A flush door in a 6 mm steel wall needs a ledge behind it for its gasket. You design the two upright sides of that ledge. Matching top and bottom pieces meet them at the corners, and all four are welded to the wall's inside.

The opening is 616 mm wide and 696 mm high. When shut, the door's folded edge stands 13 mm behind the wall's inner face. The gasket is a foam strip 14 mm wide and 6 mm thick, glued on, and should be pressed to 4 mm all round. Nothing may stick out into the opening in front of the gasket, because the door's edge goes in there with 3 mm of play.

The direct loads are the gasket's pressure and the pull of the door's lock. The lock's tongue turns in behind the ledge of one upright, 20 mm behind the wall's inner face, and draws the door onto the gasket. Its tip reaches to 5 mm from the opening's edge. Chips and coolant mist must stay out. We need 120 a year.

The gasket's back has to lie 13 + 4 = 17 mm behind the wall. A rolled angle of 20 x 20 x 3 mm gives exactly that: one leg stands on the wall, and the other leg's inner face is 20 - 3 = 17 mm away. So S235 angle is only sawn to length, with no folding or milling.

The standing leg lies just outside the opening, its inner face flush with the edge, so the door's edge passes freely. The other leg turns inwards and offers 17 mm of width for the 14 mm strip. A rolled angle's root is rounded to about 3.5 mm, so the strip's outer border rides up a little there. The door's edge, 3 mm from the standing leg, presses where the steel is flat to within 0.1 mm. The lock's tongue catches 17 - 5 = 12 mm of this leg's back.

Over its outer corner the piece is 696 + 2 x 3 = 702 mm long. Both ends are mitred at 45 degrees, so the ledge runs round the corner at one level and the gasket has no step to leak at. After welding it is painted with the wall.

CAD program (FreeCAD, mm):

```python
"""Door jamb. x runs along it; z = JAMB lies on the wall's inner face and z = 0 is the ledge's back; y points inwards from the standing leg's outer face."""

import FreeCAD as App
import Part
from FreeCAD import Vector

DOOR_H = 690
DOOR_GAP = 3
JAMB = 20
JAMB_T = 3
JAMB_L = DOOR_H + 2 * (DOOR_GAP + JAMB_T)


def prism(points, direction):
    outline = Part.makePolygon(points + points[:1])
    return Part.Face(outline).extrude(direction)


length = JAMB_L

half = length / 2
profile = [(0, 0), (JAMB, 0), (JAMB, JAMB_T), (JAMB_T, JAMB_T), (JAMB_T, JAMB), (0, JAMB)]
angle = prism([Vector(-half, y, z) for y, z in profile], Vector(length, 0, 0))
mitred = [(-half, 0), (half, 0), (half - JAMB, JAMB), (JAMB - half, JAMB)]
angle = angle.common(prism([Vector(x, y, 0) for x, y in mitred], Vector(0, 0, JAMB)))

result = angle.removeSplitter()
Part.show(result)
```
